- Joins the plus pole of one AAA cell to the minus end of its neighbour in a controller's battery bay.
- Datum: the bay's floor, midway between the two cells; height is measured toward the open side.
- Cell axes: 6 mm to each side, 5.15 mm high.
- End wall: a slot 22.5 mm wide and 0.5 mm deep behind two rails, with 20.2 mm free between them. It is open at the top, and 10.7 mm is free under the cover.
- Floor: 1.5 mm thick, with a passage 3 mm wide on the midline.
- A coil spring of 0.4 mm wire, 4.6 mm outside, is soldered on for the minus end and must sit centred. It presses with up to 3.5 N.
- Current: 0.2 A in pulses.
- It must stay in when cells are changed.
- 100,000 a year.

The coil spring does all the flexing, so the plate needs no spring metal. Plain DC01 steel, 0.3 mm thick and nickel plated, is cheap, solders well and doesn't rust in a dry room. At 0.2 A its resistance doesn't matter. Stamping suits 100,000 flat pieces a year.

The plate is 22.4 × 10.5 mm. It slides into the slot, and the rails hold its edges.

Two bosses, 0.7 mm high, are pressed up on the cell axes, 5.35 mm from the open edge. One meets the plus pole. The other centres the spring: its foot is 3.8 mm across, just the spring's inside. Both are alike, so the plate serves at either end of the bay.

A 2.6 mm tail passes through the floor and is folded over behind it with a 0.3 mm inside radius. Its 3.4 mm leg keeps the plate from lifting out with a cell. The tail has a 1 mm hole.

The model, in build123d:

```python
"""Bridge contact. x = 0 is its open edge and x runs down, so the bay's floor, the brief's datum, lies at x = 10.5.
y = 0 is midway between the cells; the plate's back lies on z = 0 and the cells are toward +z.
CELL_Z and CELL_FLOOR are heights from the controller's seam; only their difference counts here."""

import math
from build123d import *

DRAFT = 1  # degrees, where a call gives no other; the bosses here slope 45
BAY_FLOOR = 1.5
CELL_PITCH = 12
CELL_Z = -15.45
CELL_FLOOR = -10.3
CONTACT_T, CONTACT_W, CONTACT_H, CONTACT_CORNER, EMBOSS_D, EMBOSS_H = 0.3, 10.4, 10.5, 0.4, 2.4, 0.7
TAIL_W, TAIL_R, TAIL_LEG, TAIL_HOLE, TAIL_HOLE_AT = 2.6, 0.3, 3.4, 1, 2.2  # folded over behind the bay's floor


def outline(points, inset=0.0, radius=0.0):
    """A polygon drawn in by inset, with rounded corners."""
    turn = sum(a[0] * b[1] - a[1] * b[0] for a, b in zip(points, points[1:] + points[:1]))
    with BuildSketch(mode=Mode.PRIVATE) as shape:
        Polygon(*(points if turn > 0 else points[::-1]), align=None)
        if inset:
            offset(amount=-inset, kind=Kind.INTERSECTION)
        if radius:
            fillet(shape.vertices(), radius)
    return shape.sketch


def lean(height, degrees=DRAFT):
    """How far a drafted wall moves over that height."""
    return abs(height) * math.tan(math.radians(degrees))


def post(d, z0, z1, draft=DRAFT):
    """A boss or core pin, d across at z0, that narrows toward z1."""
    return Solid.make_cone(d / 2, d / 2 - lean(z1 - z0, draft), abs(z1 - z0), Plane((0, 0, z0), z_dir=(0, 0, z1 - z0)))


def block(x0, x1, y0, y1, z0, z1):
    return Solid.make_box(abs(x1 - x0), abs(y1 - y0), abs(z1 - z0), Plane((min(x0, x1), min(y0, y1), min(z0, z1))))


def contact_width(name):
    return CONTACT_W + CELL_PITCH * (name == "Bridge contact")


EMBOSS_X = CELL_Z - CELL_FLOOR + CONTACT_H
TAIL_FOLD = CONTACT_H + BAY_FLOOR
TAIL_BEND = math.pi / 2 * (TAIL_R + CONTACT_T / 2)


def emboss_places(name):
    return [(EMBOSS_X, y) for y in ([-CELL_PITCH / 2, CELL_PITCH / 2] if name == "Bridge contact" else [0])]


def contact_outline(name):
    """The flat: x runs from the edge under the cover down through the bay's floor."""
    half, end = contact_width(name) / 2, TAIL_FOLD + TAIL_BEND + TAIL_LEG
    return [(0, -half), (CONTACT_H, -half), (CONTACT_H, -TAIL_W / 2), (end, -TAIL_W / 2), (end, TAIL_W / 2), (CONTACT_H, TAIL_W / 2), (CONTACT_H, half), (0, half)]


def flat_contact(name):
    """As stamped: a raised seat for each cell or its spring, and a tail with a hole, which stays empty on a bridge contact."""
    with BuildPart(mode=Mode.PRIVATE) as plate:
        with BuildSketch():
            add(outline(contact_outline(name), radius=CONTACT_CORNER))
            with Locations((TAIL_FOLD + TAIL_BEND + TAIL_HOLE_AT, 0)):
                Circle(TAIL_HOLE / 2, mode=Mode.SUBTRACT)
        extrude(amount=CONTACT_T)
        with Locations(*emboss_places(name)):
            add(post(EMBOSS_D + 2 * EMBOSS_H, CONTACT_T, CONTACT_T + EMBOSS_H, 45))
            add(post(EMBOSS_D + 2 * EMBOSS_H, 0, EMBOSS_H, 45), mode=Mode.SUBTRACT)
    return plate.part


name = "Bridge contact"

flat, fold = flat_contact(name), Axis((TAIL_FOLD, 0, -TAIL_R), (0, 1, 0))
with BuildPart(mode=Mode.PRIVATE) as plate:
    add(flat)
    split(bisect_by=Plane.YZ.offset(TAIL_FOLD), keep=Keep.BOTTOM)
    revolve(plate.faces().sort_by(Axis.X)[-1], fold, 90)
    add((Pos(-TAIL_BEND) * (flat & block(TAIL_FOLD + TAIL_BEND, 30, -TAIL_W, TAIL_W, -1, 1))).rotate(fold, 90))

result = plate.part
```
